Behind the two blades of a claw clipper, a nut closes the pivot. It also carries a swinging claw stop.

Requirements, from the back face of the rear blade:
- Thread M4 x 0.5, on a screw that ends 7.4 mm behind the face and does not turn relative to that blade. The blade's hole for it is 5 mm across at its widest.
- The claw stop is 1 mm thick, lies on the face and turns on the nut through a 6.1 mm hole.
- A wave washer (6.2 x 11 mm, 0.8 mm high when free, 157 N/mm) must press the stop on the blade with about 45 N.
- A claw wedges the blades apart during a cut. Their play along the screw must stay below 0.03 mm, although blade thickness varies and nobody measures it.
- The grips come within 7.4 mm of the axis.
- Bench workers fit it with hand tools; it is rinsed often.

Plan for 300,000 a year.

Two demands conflict: the washer must stay springy while the blades get almost no play. A collar separates them. It passes through the claw stop and faces the blade directly, while the washer sits round it on a flange.

The collar is 6.0 mm across, 0.1 mm under the stop's hole, and 1.5 mm high. That leaves 0.5 mm for the washer, which is pressed in by about 0.3 mm and gives 45 N.

The worker runs the nut on until the blades bind and turns it back 10 degrees. The play is 0.5 x 10 / 360 = 0.014 mm, whatever the blades measure. Threadlocker then holds it.

The flange is 10 mm across and 1 mm thick, clear of the grips. A 7 mm hexagon, 3.2 mm high, takes a common spanner. In all the nut is 5.7 mm long, so the screw fills its whole thread.

Stainless 304 is cold formed, pierced and tapped, which the stepped shape without undercuts allows, and passivated against rust.

The model, in FreeCAD:

```python
"""Lock nut, standing on its hexagon: z = 0 is the end away from the blades, and the collar's top at z = 5.7 faces the rear blade."""

import math

import FreeCAD as App
import Part
from FreeCAD import Vector

GUARD_HOLE = 6.1
THREAD_D = 4
NUT_AF, NUT_HEX_H, FLANGE_D, FLANGE_T = 7, 3.2, 10, 1
COLLAR_D, COLLAR_H = GUARD_HOLE - 0.1, 1.5

corner_r = NUT_AF / math.cos(math.pi / 6) / 2
corners = [
    Vector(corner_r * math.cos(i * math.pi / 3), corner_r * math.sin(i * math.pi / 3), 0)
    for i in range(6)
]
hexagon = Part.Face(Part.makePolygon(corners + [corners[0]])).extrude(Vector(0, 0, NUT_HEX_H))
flange = Part.makeCylinder(FLANGE_D / 2, FLANGE_T, Vector(0, 0, NUT_HEX_H))
collar = Part.makeCylinder(COLLAR_D / 2, COLLAR_H, Vector(0, 0, NUT_HEX_H + FLANGE_T))
bore = Part.makeCylinder(THREAD_D / 2, NUT_HEX_H + FLANGE_T + COLLAR_H + 2, Vector(0, 0, -1))

result = hexagon.multiFuse([flange, collar]).cut(bore).removeSplitter()
Part.show(result)
```
